- A removable cover over the electronics in a telescope's arm, flush with the painted wall around it.
- The opening is 221 x 115 mm with 14.5 mm corners, in a wall 5 mm thick. A flat frame behind the wall is the seat.
- From the opening's centre, the frame has M3 threads at 138 x 100 mm and M6 threads 102 mm either side.
- The M6 places take knurled hand screws with 13 mm heads; the M3 places take small button-head screws.
- No load beyond handling. Dew and cold nights.
- It should go in either way up.
- Production: 120 a year.

To lie flush on the frame, the panel has to be as thick as the wall, so it is 5 mm 5052, laser cut and powder coated to match the arm. At 220 x 114 mm with 14 mm corners it leaves an even 0.5 mm joint all round, which takes the coating and some welding distortion.

Four 3.4 mm holes and two 6.6 mm holes match the frame's threads. Both patterns are symmetrical, so the panel fits either way up. The hand screws sit 8 mm from the ends, which leaves 4.7 mm of metal outside their holes.

There is no bend, rib or return edge. A flat sheet this thick is stiff enough over such a span, and it keeps the part to cutting, drilling and coating. It has no gasket, so damp air can still get in.

The part in CadQuery (millimetres):

```python
"""Side panel."""

import cadquery as cq

CLEARANCE = {3: 3.4, 4: 4.5, 5: 5.5, 6: 6.6, 8: 9, 10: 11, 12.7: 13.5}
WALL = 5
PANEL = (220, 114)
PANEL_SCREWS = (138, 100)
PANEL_KNOBS = 204

result = (
    cq.Workplane("XY")
    .rect(*PANEL)
    .extrude(-WALL)
    .edges("|Z")
    .fillet(14)
    .faces(">Z")
    .workplane(origin=(0, 0, 0))
    .rarray(*PANEL_SCREWS, 2, 2)
    .hole(CLEARANCE[3])
    .faces(">Z")
    .workplane(origin=(0, 0, 0))
    .rarray(PANEL_KNOBS, 1, 2, 1)
    .hole(CLEARANCE[6])
)
```
